This is the tightening bolt for a buried earthing clamp. It screws through a boss on the clamp's ring and presses a steel ground rod against a copper wire.

All distances run inward from the boss's outer face. The hole is tapped 3/8-16 UNC 2B right through, with an 11.2 mm, 82 degree countersink at the face. It opens into the ring's window at 8.5 mm. The rod's surface lies anywhere from 10.0 to 16.5 mm, and the head must stay off the boss at both. To let the rod in, the tip withdraws to 8.5 mm while the thread still holds. In that position nothing may stand more than 27 mm outside the face.

Electricians turn it with a 1/2 inch spanner (12.42 to 12.7 mm across flats) at up to 17 N m, thread dry, which gives 9 kN of thrust. It must come undone after years in soil or concrete. Yearly need: 200,000.

Torsion governs the metal. At 17 N m the thread's 7.5 mm root sees 16 × 17,000 / (π × 7.5³) = 205 MPa, about 0.8 of what cold-worked phosphor bronze bears in shear. That alloy also lasts in soil.

A length of 21 mm under the head reaches the farthest rod with about 4.5 mm left before the boss. Withdrawn, the bolt stands 17.8 mm outside the face.

At 200,000 a year I head it cold from wire and roll the thread on an 8.4 mm blank. The head is upset to 14.2 mm round, 1.7 times the blank, then trimmed to 12.6 mm across flats. One pitch under the head stays plain, and the countersink clears it.

The tip is a 7 mm flat with a 25 degree cone behind it. It is smaller than the thread's bore, so if the rod spreads it a little it can still be withdrawn.

CAD program (FreeCAD, mm):

```python
"""Bolt. Cold headed, trimmed and rolled. The washer face lies at z = 0 and the shank points to -z."""

from math import cos, radians, sin, tan

import FreeCAD as App
import Part
from FreeCAD import Vector

INCH = 25.4
THREAD_D = 3 / 8 * INCH
PITCH = INCH / 16
BOLT_L = 21
HEAD_AF = 12.6
HEAD_D = 14.2  # the round head from which the hexagon is trimmed
HEAD_H = 5.3
CORNER_R = 1
CROWN_D = 12
CROWN_ANGLE = 40
DISH_D = 10.4
DISH_FLOOR_D = 8.6
DISH_DEPTH = 0.3
CROWN_R = 0.8
WASHER_D = 12
WASHER_H = 0.6
NECK_D = 8.4  # the shank before rolling: class 2A has a pitch diameter of 8.35 to 8.46
NECK_L = PITCH
NECK_R = 0.5
TIP_D = 7  # a flat tip
TIP_ANGLE = 25


def point_length(shank_d):
    return (shank_d - TIP_D) / 2 / tan(radians(TIP_ANGLE))


def rounded_polygon(points, radii):
    """Face of a polygon with a radius for each corner; 0 keeps the corner sharp."""
    arcs = []
    ends = []
    for i, (p, r) in enumerate(zip(points, radii)):
        if r == 0:
            arcs.append(None)
            ends.append((p, p))
            continue
        u = (points[i - 1] - p).normalize()
        v = (points[(i + 1) % len(points)] - p).normalize()
        half = u.getAngle(v) / 2
        start = p + u * (r / tan(half))
        end = p + v * (r / tan(half))
        middle = p + (u + v).normalize() * (r / sin(half) - r)
        arcs.append(Part.Arc(start, middle, end).toShape())
        ends.append((start, end))

    edges = []
    for i, arc in enumerate(arcs):
        if arc:
            edges.append(arc)
        edges.append(Part.LineSegment(ends[i][1], ends[(i + 1) % len(ends)][0]).toShape())
    return Part.Face(Part.Wire(edges))


def bolt_section(shank_d):
    """Half section of the bolt with its head still round: y is the radius, z the height over the washer face."""
    crown_drop = (HEAD_D - CROWN_D) / 2 * tan(radians(CROWN_ANGLE))
    shank = [(0, -BOLT_L), (TIP_D, -BOLT_L), (shank_d, point_length(shank_d) - BOLT_L), (shank_d, -NECK_L)]
    neck = [(NECK_D, PITCH / 4 - NECK_L), (NECK_D, 0)]
    head = [(WASHER_D, 0), (WASHER_D, WASHER_H), (HEAD_D, WASHER_H), (HEAD_D, HEAD_H - crown_drop), (CROWN_D, HEAD_H)]
    dish = [(DISH_D, HEAD_H), (DISH_FLOOR_D, HEAD_H - DISH_DEPTH), (0, HEAD_H - DISH_DEPTH)]
    points = []
    radii = []
    for d, z in shank + neck + head + dish:
        points.append(Vector(0, d / 2, z))
        if (d, z) == (NECK_D, 0):
            radii.append(NECK_R)
        elif d > 0 and z > HEAD_H / 2:
            radii.append(CROWN_R)
        else:
            radii.append(0)
    return rounded_polygon(points, radii)


bolt = bolt_section(THREAD_D).revolve(Vector(0, 0, 0), Vector(0, 0, 1), 360)

corner_distance = HEAD_AF / 2 / cos(radians(30))
corners = [
    Vector(corner_distance * cos(radians(a)), corner_distance * sin(radians(a)), -BOLT_L)
    for a in range(0, 360, 60)
]
hexagon = rounded_polygon(corners, [CORNER_R] * 6).extrude(Vector(0, 0, 2 * BOLT_L))

result = bolt.common(hexagon)
Part.show(result)
```
